- Seals the screw cap on the filler neck of a drone's spray tank.
- Datum: the neck's top face and axis, mm.
- The face is flat from the 88 mm mouth out to 110 mm across, then rounds off to 118 mm.
- A strainer basket's flange lies on it, 96 mm across and 1.5 thick.
- Shut, the cap's ceiling stands 2.3 above the face; its bore is 125 mm.
- A lip 102 mm across hangs from that ceiling. The gasket has to stay on it when the cap comes off.
- The tank is vented, so the seal holds only splashing liquid and the load of a bump.
- The cap turns on the gasket many times a day.
- Water-based spray mix, 0 to 40 °C, sun.
- 400 a year.

A flat ring is enough, because the tank is vented and the cap's thread gives the squeeze. I cut it from 3 mm closed-cell EPDM sponge sheet, of a soft grade that takes about 0.05 MPa at 25% squeeze, on the laser, which needs no tool. EPDM stands sun, water and water-based mixes; oily concentrates would swell it.

With 2.3 mm left when the cap is shut, the ring is squeezed by 0.7 mm, or 23%. That takes up unevenness in a moulded neck. On the 1,300 mm² of flat land outside the lip the sponge presses with about 70 N, which at a friction of 0.5 and a radius of 53 mm drags with 2 N m, so the cap can still be turned by hand. Solid EPDM of 60 Shore A, at about 0.9 MPa, would press with 1.2 kN and drag with 32 N m, which no hand turns. The sponge's 0.05 MPa equals 5 m of water, ample against splashes.

The hole is 100 mm. It clears the basket's flange by 2 mm all round, and has to stretch by about 2% over the cap's lip, which keeps the ring in the cap. The outside is 116 mm, so the ring covers the flat land to its edge and still lies well inside the cap's bore.

The part in CadQuery (millimetres):

```python
"""Cap gasket."""

import cadquery as cq

GASKET_D = (100, 116)
GASKET_T = 3


def tube(outer, wall, length):
    """A tube on the origin, along Z."""
    return cq.Workplane("XY").circle(outer / 2).circle(outer / 2 - wall).extrude(length)


def make_cap_gasket():
    return tube(GASKET_D[1], (GASKET_D[1] - GASKET_D[0]) / 2, GASKET_T)


result = make_cap_gasket()
```
